This is the moving top of a compact alignment stage, carried by four pivots. Positions are from its centre, Z up from its underside.
- Carrying face 100 × 100 mm, with four M3 threads on a 60 mm square for the customer's fixture.
- Pivots at (13, −25.5) and its three quarter turns. Each is a crossed roller ring, 21 outside and 5 high, fitted from below with its underside at Z 0.5. Only the outer ring, from 15.2 to 21 diameter, may touch the table.
- A 12.5 mm cap on each inner ring reaches Z 7.7. It is fitted from above and must not stand proud.
- A retainer under each ring is held by four M2 screws on a 25.5 circle, at 45° to the sides. They enter 3.3 mm.
- Payload 5 kg; 170 N sideways in a jam. The rings must sit level with each other.
- Low mass matters. 200 a year.

Four rings under one plate only run freely if their seats agree in height. Each pivot rides on two crossed slides, which take up an error in spacing, but it would put the table slightly off its commanded place. I therefore bore all four from below in one set-up, then face the top parallel to them. The plate is milled 6061, for its mass.

The caps set the thickness: 8 mm puts the top 0.3 above them. Each seat is 21 mm and 5.5 deep. Beyond it a 17 mm relief goes 0.5 deeper, so the shoulder bears on the outer ring only and the inner ring turns free. The 14 mm hole above leaves 0.75 all round the cap, which goes in from the top.

The retainers' M2 threads are 4.4 deep and their core holes 5.2, so 2.8 mm of metal stays above them and the carrying face isn't pierced. The fixture's M3 threads go right through. The corners have a 3 mm radius.

CAD program (CadQuery, mm):

```python
"""Table."""

import math
import cadquery as cq

DRIVE_TURNS = {"X1": 0, "X2": 180, "Y": 270}
IDLE_TURN = 90
TURNS = [*DRIVE_TURNS.values(), IDLE_TURN]
PIVOT_X, PIVOT_Y = 13, -25.5
LEAD_IN = 0.3  # chamfer of bores and spigots
NIP = 0.2  # gap under a cover or retainer, so that its screws clamp the bearing
PITCH = {1.6: 0.35, 2: 0.4, 2.5: 0.45, 3: 0.5, 4: 0.7}
TABLE_SIDE, TABLE_T, TABLE_R, HEIGHT = 100, 8, 3, 50
TABLE_Z = HEIGHT - TABLE_T
TABLE_HOLE_PITCH, CAP_HOLE = 60, 14
RING_OD = 21
RING_B = 5
RING_OUTER_SHOULDER = 17
RING_RELIEF = 0.5
RETAINER_SPIGOT = 0.7
RETAINER_PCD = 25.5
RETAINER_THREAD = 4.4
RETAINER_Z = TABLE_Z - NIP
RING_Z = RETAINER_Z + RETAINER_SPIGOT
RING_SEAT = RING_Z + RING_B - TABLE_Z


def turned(points, turns):
    """The given points, repeated at each of these turns about Z."""
    return [
        (
            x * math.cos(math.radians(turn)) - y * math.sin(math.radians(turn)),
            x * math.sin(math.radians(turn)) + y * math.cos(math.radians(turn)),
        )
        for turn in turns
        for x, y in points
    ]


def grid(along, across, x=0, y=0):
    return [(x + i * along / 2, y + j * across / 2) for i in (-1, 1) for j in (-1, 1)]


def blind_thread(body, points, d, depth):
    """A tapped hole, with its core drilled two pitches deeper."""
    return (
        body.pushPoints(points)
        .circle(d / 2)
        .cutBlind(depth)
        .pushPoints(points)
        .circle((d - PITCH[d]) / 2)
        .cutBlind(depth + 2 * PITCH[d])
    )


def seat(body, points, d, depth):
    """A bore with its lead-in."""
    return (
        body.pushPoints(points)
        .circle(d / 2)
        .cutBlind(depth)
        .faces("<Z")
        .edges(cq.selectors.RadiusNthSelector(-1))
        .chamfer(LEAD_IN)
    )


PIVOTS = turned([(PIVOT_X, PIVOT_Y)], TURNS)
RETAINER_SIDE = RETAINER_PCD * math.cos(math.radians(45))
RETAINER_SCREWS = [p for x, y in PIVOTS for p in grid(RETAINER_SIDE, RETAINER_SIDE, x, y)]

table = (
    cq.Workplane("XY")
    .rect(TABLE_SIDE, TABLE_SIDE)
    .extrude(TABLE_T)
    .edges("|Z")
    .fillet(TABLE_R)
    .pushPoints(grid(TABLE_HOLE_PITCH, TABLE_HOLE_PITCH))
    .circle(3 / 2)
    .cutThruAll()
)
table = seat(table, PIVOTS, RING_OD, RING_SEAT)
table = (
    table.pushPoints(PIVOTS)
    .circle(RING_OUTER_SHOULDER / 2)
    .cutBlind(RING_SEAT + RING_RELIEF)
    .pushPoints(PIVOTS)
    .circle(CAP_HOLE / 2)
    .cutThruAll()
)
table = blind_thread(table, RETAINER_SCREWS, 2, RETAINER_THREAD)

result = table
```
